If a robot's lift overruns, a dog on its carriage must meet a rubber buffer, Ø12 x 6 with an M4 stud 8 long, held by a block on the fixed spine above the dog or below it. From the spine's flat face, the dog reaches from 2 to 22 mm out and is 32 wide, the carriage plate passes 22 mm out, and guide blocks pass 19 mm to each side of the centre line; the face has two M5 threads, 12 deep, 9.5 mm to each side of that line. At worst the drive's peak of 4,200 N and 930 N of air load press on the buffer together, along the lift, in dry room air; 600 blocks are needed a year.

The block is milled from 304 flat bar, which needs no coating in room air. Its 32 mm width leaves 3 mm to the guide blocks on each side, and its 20 mm depth leaves 2 mm to the carriage plate.

The buffer's M4 thread runs through the block 10 mm from the spine. The buffer then covers 4 to 16 mm, wholly on the dog.

The load of 4,200 + 930 = 5,130 N acts 10 mm from the spine and tries to tip the block over its edge. At 14 mm high, the screws sit 7 mm from that edge, so they take 5,130 x 10/7 = 7,300 N, or 3,700 N each. With 5,130/2 = 2,600 N of shear on each as well, this makes about 410 MPa in an M5's 14.2 mm², and stainless of class 70 yields at 450.

The two screws go in from the front, with heads sunk 5.5 mm, clear of the passing plate. Between their holes and the buffer's thread remain 4.75 mm of metal, and 4.4 mm at the corners of the heads' counterbores.

CAD program (OpenSCAD, mm):

```openscad
// Stop block, centred on the origin; its back, at y = 10, lies on the spine's face, and Z runs along the lift.

$fn = 96;

CLEAR = 5.5;         // M5
COUNTERBORE = 10;    // M5
STOP_W = 32;
STOP_D = 20;
STOP_H = 14;
STOP_HOLES = [-9.5, 9.5];
eps = 0.01;

// How deep a cap screw's head is let in.
function sunk(size) = size + 0.5;

// Goes down from the face at z = 0.
module drill(diameter, depth) {
    translate([0, 0, -depth])
        cylinder(d = diameter, h = depth + eps);
}

module counterbore(size, depth) {
    drill(CLEAR, depth);
    drill(COUNTERBORE, sunk(size));
}

difference() {
    cube([STOP_W, STOP_D, STOP_H], center = true);

    for (x = STOP_HOLES)
        translate([x, -STOP_D / 2, 0])
            rotate([90, 0, 0])
                counterbore(5, STOP_D + eps);

    translate([0, 0, STOP_H / 2])
        drill(4, STOP_H + eps);
}
```
